The hub ties a motor's spinning steel cup to its shaft. Distances run rearward from the cup's front face.
- Cup: 4.5 mm sheet steel with a 44 mm hole in the middle. Four 4.5 mm drain holes on a 66 mm circle must stay open, yet be covered from the air stream.
- Shaft: ground steel, with a head 25.04 mm in diameter that begins at 4 mm. A flat on the head lets air past.
- A fixed bearing tube begins at 30 mm, and the hub must end at least 1 mm before it. In front of the cup there are 20 mm of room.
- Loads: turning parts of up to 100 N, and 90 N of thrust pulling the cup forward. The drive torque goes from the cup to the fan wheel and does not pass through here.
- Speed 2,750 rpm, damp air.
- 4,000 a year.

I hold the shaft by a press fit alone. A 25 mm bore on the 25.04 mm head gives 0.04 mm of grip, and a pressure of 210,000 × 0.04 / (2 × 25) × (1 - 25²/43.7²) = 113 MPa. At a friction of 0.12 it resists about 24 kN of pull, against 90 N of thrust, so no key or screw is needed.

That grip decides the steel. The hoop stress of 223 MPa and the pressure combine to √(223² + 223 × 113 + 113²) = 296 MPa at the bore. S235 would yield, and S355 holds. S355 also welds to the cup.

The hub is round throughout, so it is turned from bar. Its 43.7 mm boss enters the cup's hole and ends at 28 mm, 2 mm before the bearing tube. The bore is closed in front and is finished after welding, which would otherwise distort it.

A 78 mm rim covers the drain holes. It rests on the cup only out to 58 mm diameter. Beyond that it stands 0.8 mm clear, and water leaves through this gap.

CAD program (OpenSCAD, mm):

```openscad
// Rotor hub. z runs rearward along the axis, and the cup's front face lies at z = 224 (NOSE_Z), not at 0.

$fn = 180;

CHAMFER = 0.5;
NOSE_Z = 224;
HUB_BOSS = 43.7;
HUB_END = 252;
HUB_STEPS = [[39, 3], [35, 4], [27, 5]];
WEEP_GAP = 0.8;
HUB_SEAT_R = 29;
SHAFT_HEAD = 25;
SHAFT_Z = 228;

module turned(corners) {
    rotate_extrude()
        polygon(corners);
}

// Concentric steps, from the middle outward.
function hub_face() = [
    for (i = [len(HUB_STEPS) - 1 : -1 : 0])
        let (r = HUB_STEPS[i][0], h = HUB_STEPS[i][1])
            each [[r - 1, NOSE_Z - h], [r, NOSE_Z - h + 1]]
];

face = hub_face();
eave = NOSE_Z - WEEP_GAP;

turned([
    [0, face[0][1]],
    each face,
    [face[len(face) - 1][0], eave],
    [HUB_SEAT_R, eave],
    [HUB_SEAT_R, NOSE_Z],
    [HUB_BOSS / 2, NOSE_Z],
    [HUB_BOSS / 2, HUB_END - CHAMFER],
    [HUB_BOSS / 2 - CHAMFER, HUB_END],
    [SHAFT_HEAD / 2 + CHAMFER, HUB_END],
    [SHAFT_HEAD / 2, HUB_END - CHAMFER],
    [SHAFT_HEAD / 2, SHAFT_Z],
    [0, SHAFT_Z]
]);
```
